- Machine: a tracked robot whose equipment deck tips forward 38° for service.
- Job: hold the six leads (4 to 5 mm) that cross from hull to deck beside the hinge, so that they bend in a loop there and are not dragged over edges.
- Datum: the middle of the bundle. The leads run from front to rear.
- The underside of a 10 mm steel pad, part of the welded deck, is 26 mm above the datum.
- The leads are lined by a stock rubber grommet for a 30 mm hole in 4 mm sheet, 36 mm across its lips.
- A snagged lead may pull with 100 N along its run.
- Dust and some damp; 24 a year.

A small plate standing crosswise under the deck is enough, cut by laser from S235 so that it can be welded to the pad and coated with the deck. The grommet fixes the sheet at 4 mm and the hole at 30.

I make the plate 50 mm wide. That leaves 10 mm of steel beside and below the hole, and the grommet's 36 mm lips lie fully on it. The top edge is straight and 26 mm above the hole's centre, so it meets the pad along its whole width. The two lower corners are rounded to 12 mm, because leads and hands pass close by.

The grommet alone would guide the leads but not hold them. Together they are at most 15 mm thick and its bore is 24, so a snagged lead would slide through and its terminal would take the 100 N. The plate therefore has two holes of 6 mm, 17 mm to either side of the hole's centre and 17 mm below it. They lie 3 mm outside the grommet's lips and leave 3 mm of steel to the rounded corners. Two nylon ties 4.8 mm wide each pass through both holes, one over the bundle in front of the plate and one behind it, and strap it down onto the grommet. Whether the ties hold a single lead against 100 N is to be tried on the first machine.

A pull of 100 N on the ties bends the plate at the weld with at most 4.3 Nm. Over 50 × 4 mm that is about 32 MPa, so it needs no rib or fold.

CAD program (CadQuery, mm):

```python
"""Cable lug."""

import cadquery as cq

DECK_Z = 440
DECK_T = 4
UNDER_DECK = DECK_Z - DECK_T
PAD_T = 10
CABLE_LUG_AT, CABLE_LUG_W = (-72, 56, 400), 50
CABLE_HOLE = 30  # takes the grommet
TIE_HOLE, TIE_X, TIE_Y = 6, 17, -17  # two holes for the ties that strap the leads down


def make_cable_lug():
    """Holds the leads that cross the hinge. The origin is the hole's centre on the plate's front face; Y is up, and Z points forward."""
    half, top = CABLE_LUG_W / 2, UNDER_DECK - PAD_T - CABLE_LUG_AT[2]
    return (
        cq.Workplane("XY")
        .polyline([(-half, -half), (half, -half), (half, top), (-half, top)])
        .close()
        .extrude(-DECK_T)
        .edges("|Z")
        .edges("<Y")
        .fillet(12)
        .faces(">Z")
        .workplane(origin=(0, 0, 0))
        .hole(CABLE_HOLE)
        .pushPoints([(side * TIE_X, TIE_Y) for side in (-1, 1)])
        .hole(TIE_HOLE)
    )


result = make_cable_lug()
```
